- Closes the underside of the funnel that leads dirt from a pool robot's brush into its body.
- Datum: floor under the front axle; y rearward, z up, mm. The axle is at z 44.
- Funnel: its lower edge lies at z 21, with walls 2.5 thick, or 2.2 where they slant. Outside half widths: 174 at y -57, narrowing straight to 52 at y -35, then 52 as far as y -4.4 (y -6 at its top). In front the hood reaches 184.5 to each side; its end walls begin at 182.7 and come down beside the floor.
- A rubber blade 360 long is glued under the front edge, on a strip 7 deep from y -62.
- Body: a tunnel about 106 wide inside. Its sill starts at y -6, 15 high, and rises rearward by 1 in 25.
- Funnel and floor swing together about the axle, 2° up and 18° down. Play in the bores on the axle lets them sink by up to 0.2. Little water may leak in at the sill, and nothing may touch.
- Load: flow and grit only. 20,000 a year.

The difficult place is the sill, where a moving floor meets a fixed one. A flat tail would dig in or open a gap as the head swings. The tail therefore curves down about the axle itself, with an outer radius of 28.0 mm. Swinging moves it along its own arc, and with all parts true to size it clears the sill by 0.7 mm at the nearest, or by 0.5 mm with the play on the axle taken up. A radius of 28.4 mm would clear it by only 0.3 mm: the play takes up to 0.2 mm, and mouldings can vary by the 0.1 mm that is left, so tail and sill could touch. The slit of 0.7 by 104 mm is only 2% of the tunnel's section of about 106 by 35 mm.

The rest is a flat plate 2 mm thick with the funnel's outline, wide in front for the blade and 104 mm wide where it enters the tunnel.

Left open, the funnel can be moulded from below; this plate then shuts it by welding. The funnel's side walls end level at z 21, and the tail drops away from them behind y -12, which by itself would leave a wedge up to 2.6 mm high open on each side. Two upstands along the tail's sides, 1.6 mm thick at the root, therefore fill these wedges up to z 21, as far back as the walls reach at y -4.4. They stand under the middle of the walls and are welded to them. The plate is ASA like the hood, so the two weld well. Two low ribs, 1.2 mm high, fit inside the funnel's slanting walls and place the plate for the weld. The mould parts at the underside, following the curve of the tail.

The part in CadQuery (millimetres):

```python
"""Hood floor. Welded under the funnel; the squeegee is glued under its front edge."""

import math
import cadquery as cq

SIDES = (1, -1)
WALL = 2.5
RIB = 1.6
FRONT_R = 44
FLOOR_Z = 15
SILL_Y = -6
HOOD_X = 184.5
HOOD_EDGE = (-59, 21)
FUNNEL = [(174, -57), (52, -35), (52, -6)]
FUNNEL_LIP = -62
FLOOR_T = 2
SWING_R = FRONT_R - FLOOR_Z - 1  # outside of the tail, about the front axle: 0.7 clear of the sill, which rises rearward


def both(corners):
    """The corners of a figure that is the same on both sides of x = 0."""
    return [*corners, *((-x, y) for x, y in corners[::-1])]


def rib(a, b, z0, z1, t=RIB):
    """A drafted rib from a to b, t thick at its root z0."""
    a, b = cq.Vector(*a), cq.Vector(*b)
    length = (b - a).Length
    lean = abs(z1 - z0) * math.tan(math.radians(0.6))
    middle = (a + b) * 0.5
    root = cq.Plane(origin=(middle.x, middle.y, z0), xDir=b - a, normal=(0, 0, 1))
    return (
        cq.Workplane(root)
        .rect(length, t)
        .workplane(offset=z1 - z0)
        .rect(length - 2 * lean, t - 2 * lean)
        .loft(ruled=True)
    )


def funnel_back(x):
    (x0, y0), (x1, y1), _ = FUNNEL
    return y0 + (y1 - y0) * (x - x0) / (x1 - x0)


def floor_side(t):
    """The funnel's floor from the side, t thick. Its tail curves about the front axle, and so stays close to the chassis's sill as the head swings."""
    r, under = SWING_R, HOOD_EDGE[1] - FLOOR_T
    low, high = (
        [
            (y, FRONT_R - math.sqrt((r - k) ** 2 - y * y))
            for y in (-math.sqrt((r - k) ** 2 - (FRONT_R - under - k) ** 2), SILL_Y, -1)
        ]
        for k in (0, t)
    )
    return (
        cq.Workplane("YZ", origin=(-HOOD_X, 0, 0))
        .moveTo(*low[0])
        .threePointArc(low[1], low[2])
        .lineTo(*high[2])
        .threePointArc(high[1], high[0])
        .lineTo(FUNNEL_LIP, under + t)
        .lineTo(FUNNEL_LIP, under)
        .close()
    )


(x0, y0), (x1, y1), _ = FUNNEL

outline = (
    cq.Workplane("XY")
    .polyline(both([(HOOD_X - WALL, FUNNEL_LIP), (HOOD_X - WALL, y0), (x0, y0), (x1, y1), (x1, 0)]))
    .close()
    .extrude(FRONT_R)
    .edges("|Z")
    .edges(">X or <X")
    .edges(">Y")
    .fillet(1)
)
floor = floor_side(FLOOR_T).extrude(2 * HOOD_X).intersect(outline)

# these locate it inside the funnel's walls
for s in SIDES:
    ends = [(s * x, funnel_back(x) - WALL - 0.6) for x in (x0 - 6, x1 + 4)]
    floor = floor.union(rib(*ends, HOOD_EDGE[1], HOOD_EDGE[1] + 1.2, 1.2))

# ends the upstands within the tail's thickness
drum = (
    cq.Workplane("YZ", origin=(-HOOD_X, 0, 0))
    .center(0, FRONT_R)
    .circle(SWING_R - FLOOR_T / 2)
    .extrude(2 * HOOD_X)
)

# upstands from the tail to the funnel's side walls
for s in SIDES:
    x = s * (x1 - WALL / 2)
    upstand = rib((x, -13), (x, -4.4), HOOD_EDGE[1] - 4, HOOD_EDGE[1])
    floor = floor.union(upstand.intersect(drum))

result = floor
```
